Needed: the piston of a small single-acting air cylinder, 1,000 a year. It pushes a hardened steel cone that spreads two levers. Sizes are in mm from the cylinder's floor, where the piston rests.

- Cylinder: 16 H7, anodised aluminium, ending at 33.5. An outside clamp can shrink it by 0.05.
- Air: 6 bar, 121 N, entering through a 0.9 hole in the middle of the floor.
- Stroke: 13.6.
- Cone: its shoulder must sit at 27.85. It has a 5.03 spigot, 6 long, to be held 0.014 to 0.034 tight.
- Bought seal: a lip ring 16 × 10 × 3.
- Bought guides: two split PTFE rings, 2.5 wide and 1.55 thick. They must stay inside the cylinder at full stroke.
- The cone can be pushed sideways, well ahead of the cylinder's end, so the guides should be far apart.
- It is greased once, for life.

Sideways pushes ahead of the cylinder decide the layout. The guide rings go as far apart as the stroke allows: 16 mm, which leaves the front one 0.2 mm inside the bore at the end. Their grooves are 12.8 mm across, so the rings run at 15.9 and still have 0.05 mm of play when the clamp shrinks the bore. The body is 15.2 mm and never touches.

The seal's groove lies between them, 10 mm across and 3.5 wide. Ahead of it a 7 mm waist holds grease. A shallow 11 mm recess in the rear face lets air act on the seated piston.

At its tightest, the cone's press fit puts about 370 MPa of hoop stress in the 9 mm neck. That is beyond 6061, so I use 7075-T6. With the spigot's pressure of about 200 MPa, the seat's skin then reaches an equivalent stress of about 500 MPa, which is just this alloy's yield. The neck's outside sees only about 175 MPa, so it holds, but the fit must get no tighter. All grooves and the reamed seat are turned in one chucking, which keeps them in line, and the part is then anodised with the seat plugged, because a film of 0.01 mm in there would tighten the fit by about as much.

The part in FreeCAD (millimetres):

```python
"""Piston. Spool with grooves for the seal and two guide rings. Origin: the middle of its rear face."""

import math

import FreeCAD as App
import Part
from FreeCAD import Vector

BREAK = 0.3  # edge breaks and small lead-ins
DRILL_POINT = 118
BORE_D = 16  # H7
FLOOR_S = 11.5  # the cylinder's floor, where the piston rests; names that end in _S count from a face 11.5 behind it
REAMER_SHORT = 0.6  # a reamer stops this far above the drilled depth
PIVOT_X = 7.5
PIVOT_S = 74
ROLLER_ARM = 18
OPEN_ANGLE = 3  # the levers splay by this much at rest
ROLLER_D = 13
PISTON_D = 15.2  # its metal never touches the bore
LAND_L = 1  # beside each guide ring
RING_T = 1.55
RING_PLAY = 0.1  # twice what the clamp takes from the bore
RING_GROOVE_D, RING_GROOVE_W = BORE_D - RING_PLAY - 2 * RING_T, 2.65
RING_SPAN = 16  # one ring lies behind the seal, the other stays just inside the bore at full stroke
GROOVE_D, GROOVE_W = 10, 3.5
HEEL_L = 1.5  # backs the seal
WAIST_D = 7  # holds grease between seal and front ring
NECK_D = 9
RELIEF_D, RELIEF_DEPTH = 11, 0.5  # lets the air in behind the seated piston
SEAT_D, SEAT_DEPTH = 5, 6.5
SEAT_CORE_D, SEAT_CORE_DEPTH = 4.8, SEAT_DEPTH + REAMER_SHORT
CONE_T = 11.8  # at the cone's shoulder, across its two tracks, on which the levers' rollers run
CONE_ANGLE = 19  # half-angle of the tracks' straight part
NOSE_R = 30  # the tracks curve in toward the cone's tip, so that the levers' return spring pushes the piston home with 9 N or more all the way
NOSE_ANGLE = 28  # the slope on which the rollers rest when open


def sin(degrees):
    return math.sin(math.radians(degrees))


def cos(degrees):
    return math.cos(math.radians(degrees))


def tan(degrees):
    return math.tan(math.radians(degrees))


def point_length(d):
    """How far a twist drill's point runs on past its full diameter."""
    return d / 2 / tan(DRILL_POINT / 2)


def roller_centre(splay):
    """Half spacing and station of the levers' rollers when the levers splay by that angle."""
    return PIVOT_X - ROLLER_ARM * sin(splay), PIVOT_S - ROLLER_ARM * cos(splay)


OPEN_X, OPEN_S = roller_centre(OPEN_ANGLE)
NOSE_X = OPEN_X - (NOSE_R + ROLLER_D / 2) * cos(NOSE_ANGLE)  # the centre of the nose's arc lies beyond the axis
NOSE_TO_APEX = (NOSE_R + NOSE_X * cos(CONE_ANGLE)) / sin(CONE_ANGLE)
OPEN_APEX_S = OPEN_S - (NOSE_R + ROLLER_D / 2) * sin(NOSE_ANGLE) + NOSE_TO_APEX
CONE_APEX = CONE_T / 2 / tan(CONE_ANGLE)
PISTON_L = round(OPEN_APEX_S - CONE_APEX - FLOOR_S, 2)
RING_STARTS = [LAND_L, LAND_L + RING_SPAN]
GROOVE_START = RING_STARTS[0] + RING_GROOVE_W + LAND_L
GROOVE_END = GROOVE_START + GROOVE_W
WAIST_START = GROOVE_END + HEEL_L
WAIST_END = RING_STARTS[1] - LAND_L
NECK_START = RING_STARTS[1] + RING_GROOVE_W + LAND_L


def turned(half):
    """The solid that a half section, given as (radius, z) points, sweeps around the z axis."""
    points = [Vector(r, 0, z) for r, z in half]
    face = Part.Face(Part.makePolygon(points + points[:1]))
    return face.revolve(Vector(0, 0, 0), Vector(0, 0, 1), 360)


def drilled(d, depth):
    """The room that a twist drill leaves below z = 0."""
    return turned([(0, 0), (0, -depth - point_length(d)), (d / 2, -depth), (d / 2, 0)])


piston = turned([
    (0, 0),
    (PISTON_D / 2, 0),
    (PISTON_D / 2, GROOVE_START),
    (GROOVE_D / 2, GROOVE_START),
    (GROOVE_D / 2, GROOVE_END),
    (PISTON_D / 2, GROOVE_END),
    (PISTON_D / 2, WAIST_START),
    (WAIST_D / 2, WAIST_START),
    (WAIST_D / 2, WAIST_END),
    (PISTON_D / 2, WAIST_END),
    (PISTON_D / 2, NECK_START),
    (NECK_D / 2, NECK_START),
    (NECK_D / 2, PISTON_L),
    (0, PISTON_L),
])
circles = [e for e in piston.Edges if isinstance(e.Curve, Part.Circle)]
corners = [e for e in circles if e.Curve.Radius > GROOVE_D / 2 + 1 or e.Curve.Center.z > PISTON_L - 0.01]
piston = piston.makeChamfer(BREAK, corners)

for start in RING_STARTS:
    outside = Part.makeCylinder(RING_GROOVE_D / 2 + RING_T, RING_GROOVE_W, Vector(0, 0, start))
    core = Part.makeCylinder(RING_GROOVE_D / 2, RING_GROOVE_W, Vector(0, 0, start))
    piston = piston.cut(outside.cut(core))

piston = piston.cut(Part.makeCylinder(RELIEF_D / 2, RELIEF_DEPTH))

# Reamed seat for the cone
piston = piston.cut(drilled(SEAT_CORE_D, SEAT_CORE_DEPTH).translated(Vector(0, 0, PISTON_L)))
piston = piston.cut(Part.makeCylinder(SEAT_D / 2, SEAT_DEPTH, Vector(0, 0, PISTON_L - SEAT_DEPTH)))
piston = piston.cut(Part.makeCone(SEAT_D / 2, SEAT_D / 2 + BREAK, BREAK, Vector(0, 0, PISTON_L - BREAK)))

result = piston
Part.show(result)
```
